Twenty robots a year need a skin over the back of the trunk, where a computer reaches 76 mm behind the shoulder axis. With that axis as datum, the side walls are 163 mm over their outer faces and have M2.5 threads 38 mm behind by 7 mm up and 36 mm behind by 77 mm down; a 24 x 6 mm slot in each wall, lying fore and aft, has its middle 7 mm behind by 62.5 mm down; a 34 mm horn turns on the axis on each side, the chest cover ends 0.3 mm ahead of it, and the frame behind narrows from 156 mm wide at 81 mm down to 120 mm at 162 mm down. Two switches, 47 x 15 mm together, sit on their own bracket 111 mm down, with rockers 81 mm behind, and must be reachable; two rubber blocks, 54 to 74 mm from the middle and about 14 to 55 mm down, stand out to 102 mm behind and must meet the floor first in a fall.

This is a skin and not a structure, so it is 1.2 mm aluminium 5052-H32, laser-cut, with two rolled corners of 21 mm outside radius. Its sides lie on the walls and take two screws each.

The back face leans 5° and lies 75 mm behind the axis at the hem and 90 mm near the top. The rubber blocks pass through two windows and stand 13 to 16 mm proud, so they land before the skin does.

The switches stay on their bracket, and a 51 x 19 mm window only frames them. The cover therefore carries no wire and lifts straight off.

Below the walls it narrows with the frame. Half-round cut-outs of 37 mm clear the horns, a notch in each side leaves the wall's slot open, and the front edge stops 0.3 mm behind the axis, leaving a 0.6 mm seam. Cut edges are brushed to a 0.3 mm break.

The model, in CadQuery:

```python
"""Back cover. Origin on the floor, midway between the sides; y runs backward and z up, and the shoulder axis lies at y = 20, z = 701."""

import math
import cadquery as cq

THIN = 1.2
WALL = 2.5
M25_CLEAR = 2.7
M4 = 4
EDGE_BREAK = 0.3  # brushed on the sheet pieces that are too large for the tumbler
SHOULDER_Y = 20
SHOULDER_Z = 701
SIDES = {1: "left", -1: "right"}
LEG_HORN_D = 34
WALL_X = 79
WALL_Z = (620, 736)
SHELF_SCREW_Z = 624
TRUNK_X, TRUNK_R, TRUNK_TOP = WALL_X + WALL + THIN, 21, 748.5
BACK_AT, BACK_RAKE = (95, 524), 5
TRUNK_HEM, TRUNK_WAIST = (54, 523), (59.5, 549)
BACK_SIDE = ((125, 692), (103, 700, 15), (84, TRUNK_TOP, 22))
BACK_SIDE_SCREWS = ((58, 708), (56, SHELF_SCREW_Z))
SHELL_HOLES = ((-42, 743.5), (-9, 743.5), (47, 743.5), (-90, 716))
SIDE_SLOT = ((SHOULDER_Y + 7, 638.5), 24, 6)
SWITCH_Z = 590
SWITCH_WINDOW = (51, 19)
BUMPER_X, BUMPER_T, BUMPER_WINDOW = 54, 20, (643, 690)
SEAM = 0.3


def outline(plane, *corners):
    """A polygon of corners (x, y) or (x, y, radius)."""
    points, arcs = [cq.Vector(*c[:2]) for c in corners], []
    for k, corner in enumerate(corners):
        here, radius = points[k], corner[2] if len(corner) > 2 else 0
        back, on = (points[k - 1] - here).normalized(), (points[(k + 1) % len(points)] - here).normalized()
        half = back.getAngle(on) / 2
        run = radius / math.tan(half)
        crown = here + (back + on).normalized() * (radius / math.sin(half) - radius) if radius else None
        arcs.append([(p.x, p.y) if p else None for p in (here + back * run, crown, here + on * run)])
    profile = cq.Workplane(plane).moveTo(*arcs[0][0])
    for (_, crown, end), after in zip(arcs, arcs[1:] + arcs[:1]):
        if crown is not None:
            profile = profile.threePointArc(crown, end)
        profile = profile.lineTo(*after[0])
    return profile.close()


def symmetric(*half):
    return [*half, *((-c[0], *c[1:]) for c in half[::-1])]


def break_edges(sheet, t, size):
    """Chamfers the outline and windows of a sheet of thickness t on both faces; a size of 0 leaves the blank as it is cut."""
    if not size:
        return sheet
    skins = [face for face in sheet.faces().vals() if face.Area() > t / 2 * sum(edge.Length() for edge in face.Edges())]
    edges = [edge for face in skins for edge in face.Edges()]
    rims = [
        edge
        for edge in edges
        if sum(edge.isSame(other) for other in edges) == 1
        and not (edge.IsClosed() and edge.Length() < math.pi * M4)  # screw holes
    ]
    return sheet.newObject(rims).chamfer(size)


def raked(y, z, rake):
    """The plane of the cover's back face through (y, z), leaning back by rake; its normal points forward, into the trunk."""
    return cq.Plane((0, y, z), (1, 0, 0), (0, -math.cos(math.radians(rake)), math.sin(math.radians(rake))))


BACK = raked(*BACK_AT, BACK_RAKE)
ACROSS = cq.Plane(BACK.origin, (1, 0, 0), BACK.yDir)


def trunk_cover():
    """The skin of a tapered block, from its raked face to the seam at the shoulders."""
    seam = SHOULDER_Y + SEAM
    block = outline(ACROSS, *symmetric((TRUNK_X, 0, TRUNK_R), (TRUNK_X, -200))).extrude(260, both=True)
    side = outline(
        "YZ", *BACK_SIDE, (seam, TRUNK_TOP), (seam, TRUNK_HEM[1]), (BACK_SIDE[0][0], TRUNK_HEM[1])
    ).extrude(TRUNK_X + 1, both=True)
    beyond = (2 * TRUNK_X - TRUNK_WAIST[0], 2 * WALL_Z[0] - TRUNK_WAIST[1])
    front = outline(
        "XZ", *symmetric((*TRUNK_HEM, 3), (*TRUNK_WAIST, 100), beyond, (beyond[0], TRUNK_TOP + 1))
    ).extrude(150, both=True)
    form = block.intersect(side).intersect(front)

    skin = form.faces().filter(lambda f: abs(f.normalAt().dot(BACK.yDir)) < 1e-6)
    cover = cq.Workplane(obj=cq.Face.thicken(cq.Shell.makeShell(skin.vals()), -THIN))

    openings = (
        cq.Workplane("YZ")
        .pushPoints([(SHOULDER_Y, SHOULDER_Z)])
        .circle((LEG_HORN_D + 3) / 2)
        .pushPoints([SIDE_SLOT[0]])
        .slot2D(*SIDE_SLOT[1:])
        .pushPoints(SHELL_HOLES)
        .circle(M25_CLEAR / 2)
        .extrude(TRUNK_X, both=True)
    )
    return cover.cut(openings)


def make_back_cover(edge_break=EDGE_BREAK):
    cover = trunk_cover()

    screws = (
        cq.Workplane("YZ")
        .pushPoints(BACK_SIDE_SCREWS)
        .circle(M25_CLEAR / 2)
        .extrude(2 * TRUNK_X, both=True)
    )
    cover = cover.cut(screws)

    switch_window = (
        cq.Workplane(BACK)
        .center(0, SWITCH_Z - BACK_AT[1])
        .placeSketch(cq.Sketch().rect(*SWITCH_WINDOW).vertices().fillet(2))
        .extrude(THIN)
    )
    cover = cover.cut(switch_window)

    # square to the rolled corners
    centre, inner = TRUNK_X - TRUNK_R, BUMPER_X - 1
    turn = math.asin((BUMPER_X + BUMPER_T + 1 - centre) / (TRUNK_R - THIN))
    bumper_windows = cq.Workplane(ACROSS).workplane(offset=BUMPER_WINDOW[0] - BACK_AT[1])
    for s in SIDES:
        bumper_windows = bumper_windows.polyline([
            (s * inner, -TRUNK_R),
            (s * centre, -TRUNK_R),
            (s * (centre + 2 * TRUNK_R * math.sin(turn)), 2 * TRUNK_R * math.cos(turn) - TRUNK_R),
            (s * inner, 5),
        ]).close()
    cover = cover.cut(bumper_windows.extrude(BUMPER_WINDOW[1] - BUMPER_WINDOW[0]))

    return break_edges(cover, THIN, edge_break)


result = make_back_cover()
```
